The upper part of a robot's equipment box, of which ten are made a year. The lower part stands behind the frame, so every front connection has to go through this one.

- The box is 710 wide and 238 deep outside. This part makes the front and both ends, from the seam to the rim 79 above.
- Below, it is welded to walls 1.5 thick. A flat rear strip, also 1.5, closes the back over the full width.
- A lid with a foam gasket presses on the rim.
- Front fittings, from the middle of the seam, to the robot's left and up: M40 at 60, 38; M12 at 128, 30; M40 at 200, 38; M20 at 300, 50. Each seals with a flat washer.
- It must keep out dust and heavy rain.

Every joint in a sealed box is a weld that can leak, so front and ends are one strip with two folds, and only the two rear corners and the seam below are left to weld. The ends stop at 236.5 mm, and the rear strip covers their edges.

It is 1.5 mm S235, which matches the walls below: equal thickness makes the long seam easy to weld tight, and the faces line up. The inside bends have a radius of 1.5.

The rim is a cut edge, level all round, and bites into the foam. Left sharp, it could cut hands that reach in over it to the batteries and fuses, and powder covers a sharp edge thinly. So both its edges are broken by 0.3 with a brush before the box is coated, which leaves 0.9 flat between them to press into the foam.

The four holes are 40.2, 12.2, 40.2 and 20.2 mm, just 0.2 over the threads, so the fittings sit centred and their washers cover the gap. They are laser cut with the blank, before folding, and all lie in the flat front. The piece is powder coated with the welded box, with the four holes plugged: a coat of 0.06 to 0.1 would take 0.12 to 0.2 off their diameters, and the threads might not go in. The bare edges of the holes lie behind the washers.

CAD program (build123d, mm):

```python
"""Box band."""

import math
from build123d import *

BOX_W = 710
BOX_D = 238
BOX_T = 1.5
SEAM_Z = 505
BOX_TOP = 584
GLAND_HOLE = 20.2
SOCKET_HOLE = 40.2
VENT_HOLE = 12.2
EDGE_BREAK = 0.3  # brushed onto both edges of the rim, where hands reach in
MODULE_SOCKET, ANTENNA_AT, ISOLATOR_AT, SOLAR_GLAND = (60, 543), (128, 535), (200, 543), (300, 555)  # in the box's front


def folded(points, t, radii=None):
    """The section of sheet t thick, folded along this middle line; the inside radii are t unless given."""
    points = [Vector(p) for p in points]
    ways = [(b - a).normalized() for a, b in zip(points, points[1:])]
    normals = [Vector(-w.Y, w.X) for w in (ways[0], *ways, ways[-1])]
    shifts = [(a + b) / (1 + a.dot(b)) * t / 2 for a, b in zip(normals, normals[1:])]
    with BuildSketch() as section:
        with BuildLine():
            Polyline(*[p + s for p, s in zip(points, shifts)], *[p - s for p, s in zip(points, shifts)][::-1], close=True)
        make_face()
        for k in range(1, len(points) - 1):
            inward = shifts[k] * math.copysign(1, ways[k - 1].cross(ways[k]).Z)
            r = radii[k - 1] if radii else t
            for corner, radius in ((points[k] + inward, r), (points[k] - inward, r + t)):
                fillet(section.vertices().sort_by_distance(corner)[0], radius)
    return section.sketch


def box_sides():
    """The section of the front and both ends, about the middle of the front's face."""
    half = (BOX_W - BOX_T) / 2
    return folded([(-half, BOX_D - BOX_T), (-half, BOX_T / 2), (half, BOX_T / 2), (half, BOX_D - BOX_T)], BOX_T)


with BuildPart() as band:
    with BuildSketch():
        add(box_sides())
    extrude(amount=BOX_TOP - SEAM_Z)
    chamfer(band.edges().group_by(Axis.Z)[-1].sort_by(Axis.Y)[:-2], EDGE_BREAK)  # the rim's two rear ends are welded, and stay square
    with BuildSketch(Plane.XZ):
        for (x, z), d in ((MODULE_SOCKET, SOCKET_HOLE), (ANTENNA_AT, VENT_HOLE), (ISOLATOR_AT, SOCKET_HOLE), (SOLAR_GLAND, GLAND_HOLE)):
            with Locations((x, z - SEAM_Z)):
                Circle(d / 2)
    extrude(amount=-BOX_T, mode=Mode.SUBTRACT)

result = band.part
```
